A welding robot stands on a pedestal, and this part is the upright body between its two steel rings. The lower ring is 1,230 mm outside with a 940 mm bore, the upper one 1,008 mm outside with an 820 mm bore, and their facing sides are 430 mm apart on one vertical axis. The robot puts 24 kN m of tilt, 16 kN m of twist and 16 kN of weight on it; bending of this part may move a tool 3.4 m from the axis by no more than 0.1 mm. A fitter must reach an oil plug on the axis, 612 mm above the lower ring, through an opening at least 250 mm wide and 120 mm high. It stands in a car body shop with spatter and water. We need 800 a year.

Stiffness sets the wall here, not strength. I make a round shell of 1,000 mm outside diameter, which lands on both rings and is equally stiff in every direction. With 8 mm of wall, 24 kN m over 430 mm tilts it by 16 µrad, or 0.05 mm at 3.4 m. A 4 mm wall would give 0.11 mm and fail. The stress is only 24 kN m / (π × 496² × 8 mm³) = 4 MPa.

So plain S235 will do: one laser-cut strip, rolled and closed with a single welded seam, then welded to the rings and painted.

The opening is cut while the strip is flat. It spans 36° of the circle, 309 mm across, and runs from 120 to 270 mm above the lower ring. From its top edge the plug is 500 mm in and 342 mm up, about 600 mm, which is within an arm's reach. Nine tenths of the circle stay whole at that height.

CAD program (build123d, mm):

```python
"""Pedestal shell."""

import math
from build123d import *

CUT = Mode.SUBTRACT


def polar(radius, angle, x=0, y=0):
    return x + radius * math.cos(math.radians(angle)), y + radius * math.sin(math.radians(angle))


PEDESTAL_HEIGHT = 475
FOOT_R = 500
FLOOR_FLANGE_T = 20
TOP_RING_T = 25
SHELL_T = 8
SHELL_HEIGHT = PEDESTAL_HEIGHT - FLOOR_FLANGE_T - TOP_RING_T
WINDOW_ANGLE, WINDOW_FROM, WINDOW_TO = 36, 120, 270


def outline(points):
    """A closed wire through corners (u, v) or (u, v, radius)."""
    corners, ends = [Vector(p[0], p[1]) for p in points], []
    for k, (point, here) in enumerate(zip(points, corners)):
        if len(point) < 3:
            ends.append((here,))
            continue
        back, on = (corners[k - 1] - here).normalized(), (corners[(k + 1) % len(corners)] - here).normalized()
        half = math.radians(back.get_angle(on)) / 2
        reach = point[2] / math.tan(half)
        ends.append((here + back * reach, here + (back + on).normalized() * (point[2] / math.sin(half) - point[2]), here + on * reach))
    edges = []
    for before, corner in zip(ends[-1:] + ends, ends):
        edges.append(Edge.make_line(before[-1], corner[0]))
        if len(corner) == 3:
            edges.append(Edge.make_three_point_arc(*corner))
    return Wire(edges)


def region(points, plane=Plane.XY):
    return Face(outline(points)).moved(plane.location)


def prism(points, plane, depth, mode=Mode.ADD):
    return extrude(region(points, plane), depth, dir=plane.z_dir, mode=mode)


with BuildPart() as shell:
    with BuildSketch():
        Circle(FOOT_R)
        Circle(FOOT_R - SHELL_T, mode=CUT)
    extrude(amount=SHELL_HEIGHT)
    window = [(0, 0), polar(2 * FOOT_R, 90 - WINDOW_ANGLE / 2), polar(2 * FOOT_R, 90 + WINDOW_ANGLE / 2)]
    prism(window, Plane.XY.offset(WINDOW_FROM), WINDOW_TO - WINDOW_FROM, CUT)

result = shell.part
```
